A wheel motor's fixed axle lies in an open slot in an aluminium block, and this part holds it down. Take the middle of the axle's upper flat as datum.

The flat is 6.6 mm wide and runs the block's full 25 mm length. The block's top is 40 mm across the axle and 25 mm along it, and lies 0.4 mm below the flat. Two M5 threads in it stand 12.5 mm either side of the axle, midway along the block. Their screws are tightened to 5 kN each, so that the axle can't rock or turn under 2 Nm of motor torque that reverses at every stop.

Above there is free space for a hex key. A mechanic takes the part off to change a wheel. The air is dry but dusty. Each robot has two, so 4,000 a year.

The part is a short beam: two screws pull its ends down and the axle pushes up in the middle. The 0.4 mm gap to the block must stay open, or the force misses the axle.

Each screw's 5 kN acts 12.5 mm from the centre, and half the axle's reaction acts about 1.7 mm out, so the middle sees 5,000 × 10.8 = 54,000 Nmm. In S235, 9.53 mm thick and 23 mm wide, that is 54,000 / 348 = 155 MPa, below the 235 MPa yield. A 6.35 mm plate would reach about 350 MPa and bend.

So it is a plain rectangle, 42 × 23 mm with 3 mm corners, laser-cut from plate. Two 5.5 mm holes are drilled in a jig. It is tumbled so that a mechanic can handle it, and zinc plated against rust. Both faces are alike, so it can't go on upside down.

The part in CadQuery (millimetres):

```python
"""Axle cap."""

import cadquery as cq

THICK = 9.53
CLEAR = {3: 3.4, 4: 4.5, 5: 5.5, 6: 6.6}
AXLE_GRIP = 25
BLOCK_W = AXLE_GRIP
BLOCK_TOP_L = 40
CAP_SCREWS = [(12.5, 0), (-12.5, 0)]


result = (
    cq.Workplane("XY")
    .rect(BLOCK_TOP_L + 2, BLOCK_W - 2)
    .extrude(THICK)
    .edges("|Z")
    .fillet(3)
    .cut(cq.Workplane("XY").pushPoints(CAP_SCREWS).circle(CLEAR[5] / 2).extrude(THICK))
)
```
